Where the left arm leaves a robot's trunk, the white side cover has a large opening. A dark inner panel must close it round the arm, so that no machinery shows and no finger gets in. It matches the ribbed black sleeves used at the other joints.

Datum: the shoulder's left-to-right axis.
- Opening in the cover: an oval 166 mm from front to back and 164 high, centred 5 mm ahead of the axis and 28 below it. The cover is 3 mm thick and curved in both directions.
- The arm's sleeve turns in the middle and sweeps a radius of 51 mm. It is not round but a rectangle with rounded corners: with the arm hanging, it is 76 mm from front to back, and reaches 38 below the axis and 47 above it.
- Support: a flat shoulder plate behind the panel, 96 mm from front to back and 84 high, centred on the axis, 157.5 mm from the trunk's mid-plane.
- Load: a push by hand.
- Yearly need: 20.

The panel follows the inside of a doubly curved cover, and only 20 are needed a year, so it is printed in black PA12 and left unpainted.

It lies 0.1 mm under the cover and reaches 3 mm past the opening all round, so its edge stays hidden. The wall is 2.2 mm. Three oval grooves, 3 mm wide and 0.9 deep, imitate the folds of the rubber sleeves, and are cut open at the top by the arm's hole; 1.3 mm remains under them. Real folds are not needed, because the panel does not move.

A 104 mm hole on the shoulder axis leaves 1 mm at the corners of the turning sleeve, but up to 14 mm beside its flat sides. A finger would get in there, and a corner could shear it against the hole's edge as the arm turns. The sleeve's designer is therefore asked for a round collar on its inner end, 102 mm across and reaching in to 160 mm from the trunk's mid-plane, that fills the hole and turns with the sleeve. It is cut out for the arm's bracket and cable, as the sleeve's end is. In front and behind, the collar is hollowed to 54 mm from the axis on which the arm lifts sideways, because the edge of the shoulder cap swings through there at 52 mm. With the arm raised forward, one of these hollows lies 5 mm behind the hole's lower edge. So a rim, 3 mm thick, runs in from the hole's edge to the collar's depth, and the gap round the collar stays 1 mm. Without the collar, the panel does not keep fingers out.

Four feet, 8 mm in diameter, stand on the shoulder plate 44 mm ahead of and behind the axis and 38 above and below it. That is just inside the plate's corners and outside the hole. They carry a push into the plate, so the thin panel does not lean on the cover. All four are glued to the plate, because a push at the opening's lower edge, 72 mm below the lower pair, pulls on the upper pair almost as hard.

The part in CadQuery (millimetres):

```python
"""Left armhole liner.

The origin is on the floor in the trunk's mid-plane: x points to the robot's left, -y forward and z up.
The shoulder's left-to-right axis lies at y = 36, z = 1424.
"""

import math
import cadquery as cq

SPINE_Y = 36  # waist and shoulder axes
SHOULDER_Z = 1424
WALL = 3  # shells
TORSO = ((1130, -137, 137, -126, 113, 2.8, 0), (1175, -146, 146, -131, 119, 2.8, 0), (1237, -160, 160, -136, 130, 2.8, 0.03), (1298, -173, 173, -136, 148, 2.9, 0.04), (1340, -175, 175, -130, 155, 3, 0.04),
         (1402, -172, 172, -109, 157, 3.3, 0.03), (1440, -171, 171, -87, 150, 3.4, 0.02), (1478, -169, 169, -55, 134, 3.2, 0), (1496, -147, 147, -35, 122, 2.7, 0), (1512, -114, 114, -14, 108, 2.4, 0), (1523, -80, 80, 8, 92, 2.2, 0))
ARMHOLE_Y, ARMHOLE_Z = 31, 1396
ARMHOLE_ALONG, ARMHOLE_HIGH = 83, 82
RING_GAP = 0.5
SHOULDER_FACE = 158

AROUND = 32


def section(z, x0, x1, y0, y1, full=2, egg=0):
    """Points round a level section."""
    points = []
    for k in range(AROUND):
        c, s = math.cos(math.tau * (k + 3.5) / AROUND), math.sin(math.tau * (k + 3.5) / AROUND)
        r = (abs(c) ** full + abs(s) ** full) ** (-1 / full)
        points.append(cq.Vector((x0 + x1) / 2 + (x1 - x0) / 2 * r * c * (1 + egg * r * s) / (1 + egg * egg / 2), (y0 + y1) / 2 + (y1 - y0) / 2 * r * s, z))
    return points


def hoop(points):
    return cq.Edge.makeSpline(points, periodic=True, parameters=list(range(len(points) + 1)))


def even(rows):
    """Rows at even steps, on curves that pass through the given ones and never overshoot them."""
    steps = [math.hypot(b[0] - a[0], max(abs(v - u) for u, v in zip(a[1:5], b[1:5]))) for a, b in zip(rows, rows[1:])]
    rates = [[(v - u) / h for u, v in zip(a, b)] for a, b, h in zip(rows, rows[1:], steps)]
    slopes = [rates[0], *([2 * p * q / (p + q) if p * q > 0 else 0 for p, q in zip(a, b)] for a, b in zip(rates, rates[1:])), rates[-1]]
    out, count = [], 2 * len(rows) + 2
    for i in range(count):
        s, k = i * sum(steps) / (count - 1), 0
        while k < len(steps) - 1 and s > steps[k]:
            s, k = s - steps[k], k + 1
        t, h = s / steps[k], steps[k]
        out.append([(1 + 2 * t) * (1 - t) ** 2 * a + t * (1 - t) ** 2 * h * p + t * t * (3 - 2 * t) * b + t * t * (t - 1) * h * q for a, b, p, q in zip(rows[k], rows[k + 1], slopes[k], slopes[k + 1])])
    return out


def body(rows, inset=0):
    """The smooth solid through the rows, or the one that lies so far under its surface."""
    grid, wires = [section(*r) for r in even(rows)], []
    for j, ring in enumerate(grid):
        below, above = grid[max(j - 1, 0)], grid[min(j + 1, len(grid) - 1)]
        points = [p - (ring[(k + 1) % AROUND] - ring[k - 1]).cross(above[k] - below[k]).normalized() * inset for k, p in enumerate(ring)]
        if j in (0, len(grid) - 1):
            level = sum(p.z for p in points) / AROUND
            points = [cq.Vector(p.x, p.y, level) for p in points]
        wires.append(cq.Wire.assembleEdges([hoop(points)]))
    return cq.Workplane(obj=cq.Solid.makeLoft(wires))


def armhole(x, more=0):
    """An oval plug, 60 long toward +x."""
    return cq.Workplane("YZ", origin=(x, ARMHOLE_Y, ARMHOLE_Z)).ellipse(ARMHOLE_ALONG + more, ARMHOLE_HIGH + more).extrude(60)


def shoulder(x):
    """A workplane at x, centred on the shoulder's axis."""
    return cq.Workplane("YZ", origin=(x, SPINE_Y, SHOULDER_Z))


def make_left_armhole_liner():
    liner = body(TORSO, WALL + 0.1).intersect(armhole(135, 3))

    fold_floor = body(TORSO, WALL + 1)
    for ring in (-6, -14, -22):  # folds round the shoulder
        liner = liner.cut(armhole(135, ring).cut(armhole(135, ring - 3)).cut(fold_floor))
    liner = liner.cut(body(TORSO, WALL + 2.3))

    inside = body(TORSO, WALL + 1.5)
    liner = liner.union(shoulder(160).circle(110 / 2).extrude(30).intersect(inside))  # becomes a rim round the sleeve's collar
    liner = liner.cut(shoulder(130).circle(104 / 2).extrude(60))

    # feet on the shoulder plate
    feet = shoulder(SHOULDER_FACE - RING_GAP).rarray(2 * 44, 2 * 38, 2, 2).circle(8 / 2).extrude(30)
    return liner.union(feet.intersect(inside))


result = make_left_armhole_liner()
```
